The middle bay of a weeding robot is open at the back, and mud and rain get in. One panel must close it.

1. Datum: x rearward from the robot's middle, y from its centreline, z from the ground.
2. Above lies the 2 mm roof skin, 880 mm wide. Its underside is at z = 1,298 where x = 706, and it falls 7° to the rear. It has 6.6 mm holes at x = 688, y = ±130 and ±380.
3. Walls of the sliding side covers pass behind the panel at x = 720. At the widest setting their inner edges stand at y = ±335. Screw ends stand out of the right-hand wall, forward to x = 712. Neither walls nor screws may ever touch the panel.
4. Close the bay down to about z = 905.
5. It must come off with the roof, stay flat enough not to drum, and leave no sharp lower edge.
6. 30 a year.

A flat sheet with two folds does this. I cut it from 2 mm aluminium 5052 and bend it on a press brake, with no tooling of its own.

The upright face stands at x = 706, which leaves 14 mm to the sliding walls and 6 mm to the screw ends. It is 880 mm wide, like the roof, so at the widest setting it still overlaps each wall by 105 mm.

At the top a 34 mm lip follows the roof's 7° slope and lies under the skin. Four 6.6 mm holes match those in the roof, so screws and lock nuts join the two and they lift off as one. At the bottom a 25 mm lip turns forward. It stiffens the long free edge and turns the cut edge 25 mm inward. Fingers can still find that edge from below, so it is deburred before coating. Powder coat protects it outdoors.

The panel's foot is tied to the frame, for the roof alone can't keep it clear of the walls. It hangs 393 mm down from a roof sheet that itself overhangs its frame by 230 mm, and with a loose foot about 10 N there swings it 14 mm. So the lower lip has two 6.6 mm holes at x = 692, y = ±250. Tied there, it gives about 0.5 mm when the same 10 N pushes at a lower corner.

The holes need two stays of 30 x 5 mm flat steel, which I ask of the frame's designer; without them the panel doesn't keep clear. They are welded under the frame's rear tube, drop clear of the sliding crossbeams, whose undersides are at z = 950, and end under the lip at x = 704, with their tops at z = 905. Each takes one M6 screw and lock nut, in a 6.6 x 12 mm slot across the robot that allows for the scatter of the welded frame. These two screws come out before the roof is lifted.

The part in OpenSCAD (millimetres):

```openscad
// Tail panel.

$fn = 96;

SKIN = 2;  // all covers
CLEAR_6 = 6.6;  // clearance hole, ISO 273
HOOD_R = 643;
HOOD_CENTRE = [-320, 725];
HOOD_X = [-722, 762];
HOOD_CORNERS = [58, 63];  // degrees round the hood's centre
HOOD_TOP = 71;
CROWN_X = [-400, 480];
TAIL_FOOT = [1118, 905];
ROOF_DROP = 7;
ROOF_HALF = 440;
TAIL_X = 706;
TAIL_PANEL_SCREWS = [for (y = [-380, -130, 130, 380]) [TAIL_X - 18, y]];
TAIL_STAY_SCREWS = [for (y = [-250, 250]) [TAIL_X - 14, y]];  // in the lower lip; the frame's stays keep the foot off the sliding walls
BEND_R = SKIN;  // inside the folds
eps = 0.01;

// v and z on the hood's curve.
function on_hood(angle, r = HOOD_R) = HOOD_CENTRE + r * [cos(angle), sin(angle)];

function on_line(a, b, x) = [x, a[1] + (b[1] - a[1]) * (x - a[0]) / (b[0] - a[0])];

function arc(centre, r, from, to, steps = 24) =
    [for (k = [0:steps]) let (a = from + (to - from) * k / steps) centre + r * [cos(a), sin(a)]];

ROOF_Z = on_hood(HOOD_TOP)[1];
ROOF = [[CROWN_X[1], ROOF_Z], [HOOD_X[1], on_hood(HOOD_CORNERS[1])[1]]];  // the rear facet, as x and z
FALL = atan2(ROOF[0][1] - ROOF[1][1], ROOF[1][0] - ROOF[0][0]);
MIDDLE_ROOF = [for (p = ROOF) p - [0, ROOF_DROP / cos(FALL)]];

module drill_at(d, reach = 6) {
    translate([0, 0, -reach])
        cylinder(d = d, h = reach + eps);
}

// Section in x and z: upper lip, upright and lower lip.
module profile() {
    outer_r = BEND_R + SKIN;
    upper_end = on_line(MIDDLE_ROOF[0], MIDDLE_ROOF[1], TAIL_X - 34);
    lower_end = [TAIL_X - 25, TAIL_FOOT[1]];
    bend_x = TAIL_X - outer_r;
    upper_bend = on_line(MIDDLE_ROOF[0], MIDDLE_ROOF[1], bend_x) - [0, outer_r / cos(FALL)];
    lower_bend = [bend_x, TAIL_FOOT[1] + outer_r];

    polygon(concat(
        [upper_end],
        arc(upper_bend, outer_r, 90 - FALL, 0),
        arc(lower_bend, outer_r, 0, -90),
        [lower_end, lower_end + [0, SKIN]],
        arc(lower_bend, BEND_R, -90, 0),
        arc(upper_bend, BEND_R, 0, 90 - FALL),
        [upper_end - SKIN * [sin(FALL), cos(FALL)]]
    ));
}

difference() {
    rotate([90, 0, 0])
        linear_extrude(height = 2 * ROOF_HALF, center = true)
            profile();

    for (p = TAIL_PANEL_SCREWS)
        translate([p[0], p[1], on_line(MIDDLE_ROOF[0], MIDDLE_ROOF[1], p[0])[1]])
            rotate([0, FALL, 0])
                drill_at(CLEAR_6);

    for (p = TAIL_STAY_SCREWS)
        translate([p[0], p[1], TAIL_FOOT[1] + SKIN])
            drill_at(CLEAR_6);
}
```
